This is a propeller blade for a small folding drone. Two of them make a rotor that turns anticlockwise seen from above, and each drone has two such rotors: 120,000 blades a year.

Measure from the rotor's axis. Each blade swings on a 4 mm post, 8.5 mm out, between two plates 2.55 mm apart. A central hub of 4.2 mm radius stands between the plates. The blade must turn freely on its post: spin throws it straight, and it folds back by hand. The tip may reach 110 mm before it comes too near the next rotor.

In hover the pair must lift 1.4 N at 5,200 rpm, with 0.018 N·m from the motor. At full throttle it is 3.2 N at 8,000 rpm. Expect sun, grass and the odd knock.

Hover settles the diameter. The motor gives 0.018 N·m x 545 rad/s = 9.8 W. A disc of 190 mm needs 6.3 W of ideal power for 1.4 N, which leaves a realistic share for drag. At 150 mm it would need 8 W, more than 80% of what there is. So the tip lies 86.5 mm from the post.

The chord peaks at 20.5 mm, 35 mm from the post, and the pitch falls from 21° to 11° at the tip, where the air meets the blade faster.

The root is a disc of 3.7 mm radius, 0.6 mm clear of the hub, and 2.4 mm thick, 0.15 mm less than the gap. Its hole is 4.16 mm. A blade of about 2.3 g pulls with some 76 N at 8,000 rpm; the root's 7.8 mm² beside the hole carry that at 10 MPa.

PA6-GF30 is stiff enough to be 1 to 1.6 mm thick along most of the span. Gating at the root lays the fibres along the pull. The trailing edge is 0.3 mm over most of the span.

CAD program (CadQuery, mm):

```python
"""Blade CCW."""

from math import cos, radians, sin, sqrt
import cadquery as cq

HUB_POST = 4
BLADE_ROOT = 3.7
BLADE_T = 2.4
BLADE = [(2.4, 5.2, 0, 2.1, 1.4), (7, 6.5, 6, 2.1, 1), (14, 13, 21, 1.8, 0.45), (23, 19, 21, 1.6, 0.3), (35, 20.5, 19, 1.5, 0.3), (50, 19.5, 15.5, 1.4, 0.3),
         (65, 17, 13, 1.3, 0.3), (77, 13.5, 11.5, 1.15, 0.3), (83.5, 9.5, 11, 1.05, 0.3), (86.5, 5.8, 11, 1, 0.3)]
AEROFOIL = [(0, 0, 0), (0.04, 0.42, 0.14), (0.2, 0.76, 0.6), (0.45, 0.92, 0.97), (0.7, 1, 0.88), (0.88, 0.84, 0.46), (0.97, 0.47, 0.13), (1, 0, 0)]  # share of the chord, fullness, camber


def aerofoil(row, lift):
    """Points from the trailing to the leading edge: lift 1 is the upper face, 0 the camber line, -1 the lower face."""
    span, chord, pitch, thickness, edge = row
    points = []
    for share, fullness, camber in AEROFOIL:
        y, rise = chord * (share - min(0.45 + chord / 130, 0.6)), 0.045 * max(chord - 6, 0) * camber
        half = (thickness * fullness + (edge * (1 - fullness) if share < 0.5 else 0)) / 2
        points.append(cq.Vector(span, y * cos(radians(pitch)), y * sin(radians(pitch)) + rise + lift * half))
    return points


def blade_section(row):
    """One curve round the nose, closed by the trailing edge."""
    points, run = aerofoil(row, 1) + aerofoil(row, -1)[-2::-1], [sqrt(1 - share) for share, _, _ in AEROFOIL]
    nose = cq.Edge.makeSpline(points, parameters=[1 - t for t in run] + [1 + t for t in run[-2::-1]])
    return cq.Wire.assembleEdges([nose, cq.Edge.makeLine(points[-1], points[0])])


def make_blade_ccw():  # origin on its pivot
    blade = cq.Solid.makeLoft([blade_section(row) for row in BLADE])
    return (
        cq.Workplane("XY")
        .circle(BLADE_ROOT)
        .circle(HUB_POST / 2 + 0.08)
        .extrude(BLADE_T / 2, both=True)
        .union(cq.Workplane(obj=blade))
    )


result = make_blade_ccw()
```
